The lower half of a floor robot's dust container must hold at least 400 ml under a filter frame at height 37.3 mm, pull out rearward by hand and stand 2,000 Pa of suction; heights are from the floor and y runs rearward from the middle of the 320 mm round body. Dirt enters through a mouth 62 mm wide and 11.6 mm long, from height 31 to 39 mm up the slope of a 45° face, which rises forward from y = 69 to y = 47, across a foam seal; the bay is 188 mm wide at the front, 193 mm at y = 93 and 239 mm at the rear, its walls are cut down to height 35.5 mm from y = 76 to y = 94 to let the lid's straps and their lugs pass, the opening in its floor, whose top is at height 11 mm, is 182 mm wide at the front and 192 mm at the rim, and the underside may lie no lower than 9 mm. A lid hinges on 2 mm pins at y = 44.2, height 42, its two side straps snap shut at y = 84, a sprung catch 34 mm wide moves down 3.5 mm at the rear centre on a stem at y = 152.5, and a mop plate hangs below on 4.7 mm pegs at x = ±55, y = 112 and 6 mm magnets at x = ±42, y = 124; 100,000 a year.

Volume is the main demand, so the bin fills the round rear of the body and widens to 238 mm behind the bay's walls. Its walls are 1.8 mm ABS. About 149 cm² of floor and 24 mm of height give 0.36 litres; the sloping front, a shallow sump and the room beside the filter bring it to about 0.49.

The front wall leans at 45° like the mouth, so the seal is pressed on as the bin slides home instead of being rubbed along. The entry is cut straight down through this slope, which the mould can do without a slide.

The catch has its own channel at the rear, walled off from the dust, with a seat for its spring. Blind sockets for the mop's pegs and magnet seats 3 mm deep keep the floor airtight. Two lugs at the sides hold the lid's straps, and knuckles at the front grip the hinge pins. The mould is polished so that dust slides out.

CAD program (FreeCAD, mm):

```python
"""Bin."""

import math
import FreeCAD as App
import Part
from FreeCAD import Vector

BODY_R = 160
BELLY = 9
WALL = 2
FLOOR = BELLY + WALL
DRAFT = 0.7
COVE, RIB_COVE, SMALL_COVE = 0.8, 0.6, 0.4  # radii of inside corners
KNEE = 24
GEAR_PIN = 2
PIN_SEAT = GEAR_PIN - 0.03
BIN_Y, BIN_X, BIN_FOOT_X, BIN_WING = 69.3, 94, 90.7, (119, 102.5)
BIN_FRONT = 47
BIN_SPLIT = 42
BIN_WALL = 1.8
BIN_KNEE = BIN_SPLIT - (BIN_Y - BIN_FRONT)
THROAT_X = 31
STRAP_X = 97.4
STRAP_Y = 84
LUG_Z = 39.8
HINGE_Y = 44.2
HINGE_X = 62
KNUCKLE = 8
CATCH_WIDTH, CATCH_Y, CATCH_Z, CATCH_TRAVEL, CATCH_FLOOR = 34, 152.5, 30, 3.5, 19
MOP_PEG = (55, 112)
MOP_PEG_D = 5
MOP_MAGNET = (42, 124)
SIDES = (1, -1)  # left, right


def both(*points):
    return [(side * x, y) for side in SIDES for x, y in points]


def outline(points, z=0, disc=0, inset=0):
    """A wire counterclockwise through corners (x, y) or (x, y, radius), drawn in by the inset.

    With a disc (its radius, about the origin), the sides between corners outside it follow its rim.
    """
    corners = [Vector(p[0], p[1], 0) for p in points]
    outside = [disc > 0 and corner.Length > disc for corner in corners]
    count = len(corners)
    sides = []  # directions of the straight sides, None for the rim
    for k in range(count):
        following = (k + 1) % count
        if outside[k] and outside[following]:
            sides.append(None)
        else:
            sides.append((corners[following] - corners[k]).normalize())
    ends = []
    for k in range(count):
        corner, back, on = corners[k], sides[k - 1], sides[k]
        radius = points[k][2] if len(points[k]) > 2 else 0
        if back is None or on is None:
            shift = radius or inset
            line = on if back is None else back
            normal = Vector(line.y, -line.x, 0)
            height = normal.dot(corner) - shift
            run = math.sqrt((disc - shift) ** 2 - height ** 2)
            centre = normal * height + line * (run if on is None else -run)
            radial = Vector(centre).normalize()
            n0, n1 = (radial, normal) if back is None else (normal, radial)
        else:
            if back.cross(on).z < 0:
                radius = -radius
            shift = radius or inset
            n0, n1 = Vector(back.y, -back.x, 0), Vector(on.y, -on.x, 0)
            centre = corner - (n0 + n1) * (shift / (1 + n0.dot(n1)))
        if radius:
            reach = radius - inset
            ends.append((centre + n0 * reach, centre + (n0 + n1).normalize() * reach, centre + n1 * reach))
        else:
            ends.append((centre, None, centre))
    edges = []
    for k in range(count):
        start, middle, end = ends[k]
        following = ends[(k + 1) % count][0]
        if middle is not None:
            edges.append(Part.Arc(start, middle, end).toShape())
        if sides[k] is None:
            edges.append(Part.Arc(end, (end + following).normalize() * (disc - inset), following).toShape())
        else:
            edges.append(Part.LineSegment(end, following).toShape())
    wire = Part.Wire(edges)
    wire.translate(Vector(0, 0, z))
    return wire


def symmetric(points):
    return [*points, *((-p[0], *p[1:]) for p in reversed(points))]


def rect(x0, x1, y0, y1, r=0):
    return [(x0, y0, r), (x1, y0, r), (x1, y1, r), (x0, y1, r)]


def prism(points, z0, z1, draft=DRAFT, disc=0, inset=0, edge=0):
    """The outline at its size on z0, drawn in by the draft toward z1. Radius: edge on z1."""
    base = outline(points, z0, disc, inset)
    if draft:
        drawn = inset + abs(z1 - z0) * math.tan(math.radians(draft))
        solid = Part.makeLoft([base, outline(points, z1, disc, drawn)], True, True)
    else:
        solid = Part.Face(base).extrude(Vector(0, 0, z1 - z0))
    if edge:
        solid = solid.makeFillet(edge, [e for e in solid.Edges if all(abs(v.Z - z1) < 1e-3 for v in e.Vertexes)])
    return solid


def post(at, d, z0, z1, draft=0):
    """A round post with a fillet all round its foot, where it stands on a floor at z0."""
    a = math.radians(draft)
    centre = Vector(d / 2 + COVE * (1 - math.sin(a)) / math.cos(a), 0, z0 + COVE)
    foot_end = centre - Vector(0, 0, COVE)
    half = 1.25 * math.pi + a / 2
    middle = centre + Vector(math.cos(half), 0, math.sin(half)) * COVE
    neck = centre - Vector(math.cos(a), 0, math.sin(a)) * COVE
    top = Vector(d / 2 - (z1 - z0) * math.tan(a), 0, z1)
    profile = Part.Wire([
        Part.Arc(foot_end, middle, neck).toShape(),
        Part.LineSegment(neck, top).toShape(),
        Part.LineSegment(top, Vector(0, 0, z1)).toShape(),
        Part.LineSegment(Vector(0, 0, z1), Vector(0, 0, z0)).toShape(),
        Part.LineSegment(Vector(0, 0, z0), foot_end).toShape(),
    ])
    solid = Part.Face(profile).revolve(Vector(0, 0, 0), Vector(0, 0, 1), 360)
    solid.translate(Vector(at[0], at[1], 0))
    return solid


def coves(part, places, r=COVE):
    """Rounds the inside corners that run through the places."""
    edges = [min(part.Edges, key=lambda e: e.distToShape(Part.Vertex(place))[0]) for place in places]
    return part.makeFillet(r, edges)


def catch_channel(margin=0, beside=0):
    half = CATCH_WIDTH / 2 + 0.3 + margin + beside
    y = CATCH_Y - 6.3 - margin
    return [(-half, y, 1 + margin), (half, y, 1 + margin), (half, 170), (-half, 170)]


def bin_side(inset=0):
    """The bin seen from the side: its front leans at 45° over the mouth."""
    lean = inset * math.sqrt(2)
    solid = prism([
        (BIN_Y + 0.15 + inset, BELLY - 1),
        (170, BELLY - 1),
        (170, BIN_SPLIT + 2),
        (BIN_FRONT - 2 + lean, BIN_SPLIT + 2),
        (BIN_Y + inset, BIN_KNEE + lean - inset, COVE + inset),
    ], -130, 130, 0)
    solid.rotate(Vector(0, 0, 0), Vector(1, 1, 1), 120)
    return solid


def knuckles():
    return [sorted((side * (HINGE_X + way * (KNUCKLE / 2 + 0.2)), side * (HINGE_X + way * 10))) for side in SIDES for way in SIDES]


step = FLOOR + 0.2
wing_x, wing_y = BIN_WING

# The bin seen from above, trimmed by the round of the body
bin_plan = symmetric([(BIN_X, BIN_FRONT, 3), (BIN_X + 2.4, wing_y - 9.5), (wing_x, wing_y), (wing_x + 2, 180)])
foot = symmetric([(BIN_FOOT_X, BIN_Y - 1), (BIN_FOOT_X + 8.7, 170)])

# Outer lines of the hollows, which lie a wall further in
r = 1.25 + BIN_WALL
half = CATCH_WIDTH / 2 + 0.3 + 1.9
room = symmetric([
    (BIN_X, BIN_FRONT, r),
    (BIN_X + 2.4, wing_y - 9.5),
    (wing_x, wing_y, r),
    (wing_x + 2, 180, r),
    (half, 180, r),
    (half, CATCH_Y - 6.3, 1),
])
r = 1.25 + WALL
half = CATCH_WIDTH / 2 + 0.3 + BIN_WALL + 2.3 - WALL
front = BIN_Y + BIN_WALL + 0.15 - WALL
sump = symmetric([
    (BIN_FOOT_X + 8.7 * (front - BIN_Y + 1) / (170 - BIN_Y + 1), front, r),
    (BIN_FOOT_X + 8.7, 170, r),
    (half, 170, r),
    (half, CATCH_Y - 6.3 - BIN_WALL - 0.4 + WALL, 1 + BIN_WALL - WALL),
])

body = prism(bin_plan, BIN_SPLIT, step, disc=BODY_R).common(bin_side())
body = body.fuse(prism(foot, BELLY, step, 0, disc=BODY_R - 0.8).common(bin_side())).removeSplitter()
body = body.cut(prism(sump, step + BIN_WALL + 1.5, BELLY + BIN_WALL, disc=BODY_R - 0.8, inset=WALL, edge=COVE))
body = body.cut(prism(room, BIN_SPLIT, step + BIN_WALL, disc=BODY_R, inset=BIN_WALL, edge=COVE).common(bin_side(BIN_WALL)))
body = body.removeSplitter()
body = coves(body, [Vector(side * (BIN_X + 2.4), wing_y - 9.5, KNEE) for side in SIDES], RIB_COVE)
body = coves(body, [Vector(side * (BIN_FOOT_X + 2.6), 100, step) for side in SIDES], SMALL_COVE)
body = body.cut(prism(rect(-THROAT_X, THROAT_X, 50.2, 58, 1), 25, BIN_SPLIT, 0))

# Channel of the catch
catch_r = BODY_R - WALL - 0.3
body = body.cut(prism(catch_channel(), BIN_SPLIT + 1, CATCH_Z - CATCH_TRAVEL))
body = body.cut(prism(catch_channel(-0.2), CATCH_Z - CATCH_TRAVEL, CATCH_FLOOR, disc=catch_r, edge=RIB_COVE))
body = body.cut(prism(catch_channel(0.4, 1.2), BELLY, CATCH_FLOOR - BIN_WALL, disc=catch_r, edge=RIB_COVE))
half = (CATCH_WIDTH + 4.6) / 2
body = body.cut(prism(rect(-half, half, CATCH_Y - 1.3, CATCH_Y + 1.3), BIN_SPLIT, CATCH_Z - CATCH_TRAVEL - 0.3))
body = body.cut(Part.makeCylinder(2.5, BIN_SPLIT - BELLY, Vector(0, CATCH_Y, BELLY)))

# Lugs for the lid's straps, hinge, and sockets and magnet seats for the mop plate
lug = [
    (STRAP_X - 2.4, LUG_Z),
    (STRAP_X + 0.7, LUG_Z),
    (STRAP_X + 0.7, LUG_Z + 0.6),
    (STRAP_X - 0.2, BIN_SPLIT),
    (STRAP_X - 2.4, BIN_SPLIT),
]
for side in SIDES:
    corners = [Vector(side * x, STRAP_Y - 4, z) for x, z in lug]
    body = body.fuse(Part.Face(Part.makePolygon(corners + corners[:1])).extrude(Vector(0, 8, 0)))
for x, y in both(MOP_MAGNET):
    body = body.fuse(post((x, y), 9.2, BELLY + BIN_WALL, BELLY + 4.6))
    body = body.cut(Part.makeCylinder(6.1 / 2, 3, Vector(x, y, BELLY)))
for x0, x1 in knuckles():
    corners = [
        Vector(x0, HINGE_Y, BIN_SPLIT),
        Vector(x0, HINGE_Y, BIN_SPLIT - 2.4),
        Vector(x0, BIN_FRONT + 3.4, BIN_SPLIT - 2.4),
        Vector(x0, BIN_FRONT + 1, BIN_SPLIT),
    ]
    arm = Part.Face(Part.makePolygon(corners + corners[:1])).extrude(Vector(x1 - x0, 0, 0))
    barrel = Part.makeCylinder(2.5, x1 - x0, corners[0], Vector(1, 0, 0))
    body = body.fuse(barrel.fuse(arm).removeSplitter())
body = body.removeSplitter()
body = body.cut(Part.makeCylinder(PIN_SEAT / 2, 2 * (HINGE_X + 11), Vector(-HINGE_X - 11, HINGE_Y, BIN_SPLIT), Vector(1, 0, 0)))
for x, y in both(MOP_PEG):
    body = body.fuse(post((x, y), MOP_PEG_D + 3.4, BELLY + BIN_WALL, 17, DRAFT))
    depth = 15.4 - BELLY
    body = body.cut(Part.makeCone(MOP_PEG_D / 2, MOP_PEG_D / 2 - depth * math.tan(math.radians(0.5)), depth, Vector(x, y, BELLY)))

result = body.removeSplitter()
Part.show(result)
```
